The front of a walking robot's foot has an upright bracket, bolted to the ankle's roll drive. Its open face needs closing against dust and toe knocks.

- Datum: the roll axis, on the bracket's front face.
- The bracket's outline is a 92 mm circle round the axis, running into a foot 76 mm wide.
- A recess 52.5 mm across, with bolt heads 5 mm below the face, and an 11 mm wide cable channel down to 75 mm below the axis must be covered.
- The bracket has three M3 threads: one 34 mm above the axis, and two 56 mm below it, 24 mm either side. Screws may enter by 5 mm.
- A flat bar crosses 78 mm below the axis and reaches 8 mm ahead of the face.
- Shoes and fixtures will brush past, so nothing should stick out.
- Needed: 60 a year.

I follow the bracket's outline, a 92 mm head on a 76 mm neck, so that the two read as one body. The neck ends 0.8 mm above the bar below, which leaves an even seam.

The cover is printed in PA12 powder and painted, as no tool pays at this number. It is a plain plate of 5 mm. That takes the countersinks for three M3 × 10 screws, which then enter the bracket by 5 mm, with their heads flush. The front edge is rounded by 3 mm, and the whole cover stays 3 mm behind the nose of the bar, which meets a knock first.

Behind the middle the plate is hollowed to 2.5 mm over the width of the bracket's recess.

CAD program (CadQuery, mm):

```python
"""Instep cover. Its origin is the ankle's centre, on the roll axis 162 mm behind the bracket's front face; -y is forward, and z is up."""

import math
import cadquery as cq

ANKLE_HEIGHT = 115
WALL = 2.5
SEAM = 0.8
CLEARANCE = {3: 3.4}
CAP_HEAD = {5: (8.5, 4)}  # ISO 4762: head, key
SUNK_HEAD = {3: (6.72, 2)}  # ISO 10642: head, key

DRIVES = {20: dict(out_pcd=40, out_m=5)}
ANKLE = dict(turn=DRIVES[20], length=147)
FOOT = dict(sole=4, plate=14, pocket=8, sensor_t=15, base_t=12, head=92, neck=76, upright=15, lid=5)


def keyhole(on, head, neck, end):
    """A round head, and a neck along y."""
    x = neck / 2
    y = math.sqrt((head / 2) ** 2 - x ** 2)
    return (
        cq.Workplane(on)
        .moveTo(x, end)
        .lineTo(x, y)
        .threePointArc((0, -head / 2), (-x, y))
        .lineTo(-x, end)
        .close()
    )


def screw_room(s):
    """The diameter of the recess that takes the heads of a drive's output screws."""
    return s["out_pcd"] + CAP_HEAD[s["out_m"]][0] + 4


FOOT_TOP = FOOT["sole"] + FOOT["plate"] - ANKLE_HEIGHT
FOOT_DROP = -(FOOT_TOP - FOOT["pocket"] + FOOT["sensor_t"])
FOOT_DECK = FOOT_DROP - FOOT["base_t"]
FOOT_LID_SCREWS = [(-24, 56), (24, 56), (0, -34)]

# looks forward, with its y downward
face = cq.Plane(origin=(0, -ANKLE["length"] - FOOT["upright"], 0), xDir=(-1, 0, 0), normal=(0, -1, 0))

cover = (
    keyhole(face, FOOT["head"], FOOT["neck"], FOOT_DECK - SEAM)
    .extrude(FOOT["lid"])
    .edges("|Y")
    .edges(">Z")
    .fillet(20)
    .faces("<Y")
    .edges()
    .fillet(3)
)
cover = cover.cut(cq.Workplane(face).circle(screw_room(ANKLE["turn"]) / 2).extrude(FOOT["lid"] - WALL))
cover = (
    cover.copyWorkplane(cq.Workplane(face).workplane(offset=FOOT["lid"]))
    .pushPoints(FOOT_LID_SCREWS)
    .cskHole(CLEARANCE[3], SUNK_HEAD[3][0], 90)
)

result = cover
```
